- Sits between a ball carriage and the welded steel floor that it is screwed to, on the slide of an image intensifier.
- Four carriages share two rails. The floor isn't machined, so the gap differs at each one. It is 2 mm by design, and the fitter corrects it during assembly.
- Carriage face: 50.5 x 44 mm, with four M5 threads at 36 x 32. The screws come through the floor.
- Load: up to 1.8 kN, pressing or pulling, without any later settling.
- Indoors, dry, never seen.
- 120 a year.

If the carriages were pulled down onto an uneven floor, the balls would jam. The shim makes up the difference, so its thickness is the one size chosen at the bench. The nominal piece is 2 mm.

I make it as large as the carriage's steel face, 50.5 x 44 mm, so the screws clamp through solid metal over the whole area. Loose washers at four screws would leave the middle hollow and could each differ. The corners are rounded to 4 mm for handling.

The holes are closed 5.5 mm circles and not open slots. The shim can't creep out if a screw loosens, though it must be laid in before the screws. A laser cuts DC01 sheet without tooling. But its gauges near 2 mm are about 0.5 mm apart and vary by some 0.1 mm, and the balls feel a few hundredths. So the fitter measures each gap, takes the next thinner gauge and makes up the rest with steel shim foil of 0.05, 0.1 and 0.2 mm, cut to the same outline. All of it stays unpainted, because paint would settle under load. The floor is painted, so it must be masked where the shims and the screw heads bear.

The model, in build123d:

```python
"""Boom shim, drawn upside down: z = 0 is the rail's foot, the carriage's face lies on z = 30 and the floor on z = 32."""

import functools
import math
from collections import namedtuple
from build123d import *

PACKING = 2  # nominal thickness; the real one is chosen on assembly
Rail = namedtuple("Rail", "size wide high waist pitch bolt sink head rise gap block_w block_l steel_l along across thread deep bolt_l")
RAIL_30 = Rail(30, 28, 26, 20.5, 80, 8, 12, 14, 42, 6, 60, 97.4, 70, 40, 40, 8, 12, 25)
RAIL_20 = Rail(20, 20, 17.5, 14.6, 60, 5, 8.5, 9.5, 30, 4.6, 44, 77.5, 50.5, 36, 32, 5, 7, 16)
CLINCH_HOLE = 5.4  # for a self-clinching nut M4
PITCH = {3: 0.5, 4: 0.7, 5: 0.8, 6: 1, 8: 1.25, 10: 1.5, 12: 1.75, 16: 2, 20: 2.5}
CLEARANCE = {3: 3.4, 4: 4.5, 5: 5.5, 6: 6.6, 8: 9, 10: 11, 12: 13.5, 16: 17.5, 20: 22}
CAP = "ISO4762"
SUNK = "ISO10642"
Z = Vector(0, 0, 1)


def at(x, y, z, up=Z, along=None):
    """A place whose z points up and whose x points along."""
    return Location(Plane((x, y, z), x_dir=along, z_dir=up))


def corners(u, v):
    return [(u, v), (-u, v), (-u, -v), (u, -v)]


def outline(points):
    """A closed outline through (u, v), or (u, v, radius) where the corner is rounded."""
    spots, ends, edges = [Vector(p[0], p[1]) for p in points], [], []
    for k, p in enumerate(points):
        here = spots[k]
        if len(p) < 3 or not p[2]:
            ends.append((here, None, here))
            continue
        back, on = (spots[k - 1] - here).normalized(), (spots[(k + 1) % len(spots)] - here).normalized()
        half = math.acos(back.dot(on)) / 2
        ends.append((here + back * (p[2] / math.tan(half)), here + (back + on).normalized() * (p[2] / math.sin(half) - p[2]), here + on * (p[2] / math.tan(half))))
    for (a, mid, b), (nxt, _, _) in zip(ends, ends[1:] + ends[:1]):
        if mid is not None:
            edges.append(Edge.make_three_point_arc(a, mid, b))
        if (nxt - b).length > 1e-6:
            edges.append(Edge.make_line(b, nxt))
    return Face(Wire(edges))


def rect(u0, u1, v0, v1, r=0):
    return outline([(u0, v0, r), (u1, v0, r), (u1, v1, r), (u0, v1, r)])


def prism(axis, start, end, shape, *cuts, mode=Mode.ADD):
    """Sketches a shape less its cut-outs and extrudes it along an axis. Its (u, v) are the other two axes, in their order."""
    low, high = sorted((start, end))
    plane = {"x": Plane.YZ.offset(low), "y": Plane.XZ.offset(-high), "z": Plane.XY.offset(low)}[axis]
    with BuildSketch(plane) as sketch:
        add(shape)
        if cuts:
            add(list(cuts), mode=Mode.SUBTRACT)
    extrude(sketch.sketch, amount=high - low, dir=plane.z_dir, mode=mode)


def turned(profile, *places, mode=Mode.ADD):
    """Revolves a profile of (radius, z) about z, at each place."""
    solid = Solid.revolve(Plane.XZ * outline(profile), 360, Axis.Z)
    add([place * solid for place in places or [Pos()]], mode=mode)


def bore(places, d, deep, proud=0):
    turned([(0, proud), (d / 2, proud), (d / 2, -deep), (0, -deep)], *places, mode=Mode.SUBTRACT)


def thread(places, d, deep, drilled=None):
    """A blind tapped hole: the thread at its major diameter, then the tap drill and its point."""
    core, end = round(d - PITCH[d] + 0.001, 1) / 2, drilled or math.ceil(deep + 3 * PITCH[d])
    turned([(0, 0), (d / 2, 0), (d / 2, -deep), (core, -deep), (core, -end), (0, -end - 0.6 * core)], *places, mode=Mode.SUBTRACT)


class Screws(namedtuple("Screws", "kind d length places")):
    """A set of like screws. The same places cut the holes and put the screws in."""

    def on(self, *frames):
        return self._replace(places=[frame * place for frame in frames for place in self.places])

    def clear(self):
        r, head = CLEARANCE[self.d] / 2, 1.12 * self.d
        mouth = [(head, 0), (r, r - head)] if self.kind == SUNK else [(r, 0)]
        turned([(0, 0), *mouth, (r, -self.length), (0, -self.length)], *self.places, mode=Mode.SUBTRACT)

    def tap(self, past=8):
        bore(self.places, self.d, self.length + past)

    def clinch(self):
        bore(self.places, CLINCH_HOLE, self.length)

    def behind(self, grip):
        """The places of their nuts."""
        return [place * at(0, 0, -grip, -Z) for place in self.places]

    def tap_blind(self):
        thread(self.places, self.d, self.length + math.ceil(2 * PITCH[self.d]))

    def threads(self, start, end):
        return [{"male": False, "d": self.d, "pitch": PITCH[self.d], "from": list((p * Pos(0, 0, -start)).position), "to": list((p * Pos(0, 0, -end)).position)} for p in self.places]


def block_screws(rail, kind, grip, length):
    return Screws(kind, rail.thread, length, [Pos(u, v, rail.rise + grip) for u, v in corners(rail.along / 2, rail.across / 2)])


@functools.cache
def make_block_shim(rail=RAIL_30):
    with BuildPart() as shim:
        prism("z", rail.rise, rail.rise + PACKING, rect(-rail.steel_l / 2, rail.steel_l / 2, -rail.block_w / 2, rail.block_w / 2, 4))
        block_screws(rail, CAP, PACKING, PACKING).clear()
    return shim.part


result = make_block_shim(RAIL_20)
```
